- Supports a robot's thin plastic top from below, where people sit on it or hit the stop button.
- Spans two steel side walls, 536 mm apart inside. M5 screws come through each wall 25 mm below the top's underside.
- The top rests on bought rubber buffers, 20 mm across and 15 high, with M6 × 8 studs: one at the middle and one 95 mm to each side.
- A display hangs beside the buffers, down to 12.6 mm under the top's underside.
- Worst load: 750 N on the middle buffer of a single bar.
- Must go in after the walls are welded and coated.
- Four a robot, 240 a year.

With 750 N at the middle of a 535 mm span, the bending moment is 750 × 535 / 4 = 100 N m. A flat bar of 6061-T6, 15 mm wide and 20 mm high, has room for the threads and stays light.

The weakest section is at the middle, where the buffer's M6 thread enters from above. What remains there sees about 150 MPa, below the alloy's yield of some 240. The bar sags about 3.5 mm, which a plastic top can follow.

It is sawn to length and tapped in a jig, with no other machining. Three M6 holes in the top face take the buffers and an M5 hole in each end takes the wall screw, all threaded 12 mm deep. The length leaves 0.5 mm at each wall. With the buffers fitted, the bar's top lies 15 mm under the hood and 2.4 mm below the display.

CAD program (CadQuery, mm):

```python
"""Hood bar. The origin is the bar's middle, 25 below the underside of the plastic top; y runs from wall to wall, z up."""

import cadquery as cq

SIDES = (1, -1)  # left, right
HOOD_BAR_W = 15
HOOD_BAR_H = 20
HOOD_BUFFER_Y = (-95, 0, 95)
WALL_Y = 268
FIT_GAP = 0.5  # a side, for what slides in between the welded and coated walls or over them
WALL_FIT = WALL_Y - FIT_GAP
PITCH = {5: 0.8, 6: 1}


def facing(point, way):
    """The place of a screw or a hole whose head or mouth looks along way."""
    return cq.Workplane(cq.Plane(origin=point, normal=way))


def tapped(part, d, depth, points, way):
    """Blind tapped holes in the part; the drill goes three pitches deeper."""
    for p in points:
        thread = facing(p, way).circle(d / 2).extrude(-depth)
        drill = facing(p, way).circle((d - PITCH[d]) / 2).extrude(-(depth + 3 * PITCH[d]))
        part = part.cut(thread).cut(drill)
    return part


BAR_THREAD = 12

bar = cq.Workplane("XY").box(HOOD_BAR_W, 2 * WALL_FIT, HOOD_BAR_H)
bar = tapped(bar, 6, BAR_THREAD, [(0, y, HOOD_BAR_H / 2) for y in HOOD_BUFFER_Y], (0, 0, 1))
for s in SIDES:
    bar = tapped(bar, 5, BAR_THREAD, [(0, s * WALL_FIT, 0)], (0, s, 0))

result = bar
```
